Subject: central pinion of a 5 : 1 planetary gearbox, 3,000 a year.

It is driven by a steel hub with an 8 mm H7 bore, 7.8 deep, in a flat nose 13 mm across. Measure from that nose. Three planets mesh with the pinion: 36 teeth, module 0.4, 20° pressure angle, axes 12 mm from the centre, teeth from 1.1 to 10.9 mm. Their teeth are thinned by 0.03 mm. Beyond them the planet carrier has a recess 13 mm across, whose floor is at 13 mm.

Peak torque is 0.91 N m at up to 3,150 rpm, in both directions, in grease. The pinion is pushed blind between the three planets when the gearbox is closed. Output play matters, but the gearbox is a low-cost one: avoid finishing work on the teeth.

A 12 mm centre distance at module 0.4 needs 60 teeth in the pair, so the sun has 24. Peak force at its 4.8 mm pitch radius is 190 N, 63 N per planet. Over 9.8 mm of contact that bends a tooth with about 47 MPa.

Wear matters more than strength, so I use 16MnCr5 with a case only 0.08 mm deep. A tooth is 0.6 mm thick, and a deeper case would leave little tough core. The flanks stay as hobbed, thinned by 0.03 mm for play.

The teeth are 12 mm long. They start at the hub's nose, pass the planets by 1.1 mm and end 1 mm short of the recess's floor. A 0.5 mm chamfer at the free end eases them in, but doesn't mesh them: the end is still 9.4 mm across, and the planets' tips leave only 8.8 mm, so teeth can meet end to end. Push lightly and turn the hub slowly until they drop into mesh; never force them.

The shank is 7.5 mm long and ground to 8.035 mm for a press fit. It is thinner than the teeth's 8.6 mm root, so the hob runs out over it freely.

The model, in CadQuery:

```python
"""Sun."""

import math
import cadquery as cq

PRESS = 0.035  # on a ground shaft in a reamed hub
LEAD = 0.5  # lead-in chamfer
MODULE = 0.4
SUN_Z = 24
PRESSURE_ANGLE = 20
BACKLASH = 0.03
SUN_L = 12
SUN_SHANK = 7.5
SUN_SHANK_D = 8


def polar(radius, degrees):
    return radius * math.cos(math.radians(degrees)), radius * math.sin(math.radians(degrees))


def gear_outline(teeth, tip, root, thinning, phase=0.0):
    """Involute teeth between those radii, the first one centred at the angle phase."""
    pitch = MODULE * teeth / 2
    base = pitch * math.cos(math.radians(PRESSURE_ANGLE))
    involute = lambda r: math.degrees(math.tan(a := math.acos(min(base / r, 1))) - a)
    half = lambda r: 90 / teeth - math.degrees(thinning / 2 / pitch) + involute(pitch) - involute(r)
    start = max(base, root)
    outline = cq.Workplane("XY")
    for k in range(teeth):
        at = phase + 360 * k / teeth
        flank = lambda side: [polar(r, at + side * half(r)) for r in (start, (start + tip) / 2, tip)]
        rise, fall = flank(-1), flank(1)[::-1]
        outline = outline.lineTo(*rise[0]) if k else outline.moveTo(*rise[0])
        outline = outline.threePointArc(*rise[1:]).lineTo(*fall[0]).threePointArc(*fall[1:])
        if root < base:
            outline = outline.lineTo(*polar(root, at + half(root)))
            outline = outline.lineTo(*polar(root, at + 360 / teeth - half(root)))
    return outline.close()


def spur_outline(teeth):
    return gear_outline(teeth, MODULE * (teeth / 2 + 1), MODULE * (teeth / 2 - 1.25), BACKLASH)


tip = MODULE * (SUN_Z / 2 + 1)

# lead-in on the teeth
lead_in = (
    cq.Workplane("XZ")
    .polyline([(0, 0), (tip + LEAD, 0), (tip + LEAD, SUN_L - 2 * LEAD), (tip - LEAD, SUN_L), (0, SUN_L)])
    .close()
    .revolve(360, (0, 0), (0, 1))
)

shank = (
    cq.Workplane("XY")
    .circle((SUN_SHANK_D + PRESS) / 2)
    .extrude(-SUN_SHANK)
    .faces("<Z")
    .chamfer(LEAD)
)

result = spur_outline(SUN_Z).extrude(SUN_L).intersect(lead_in).union(shank)
```
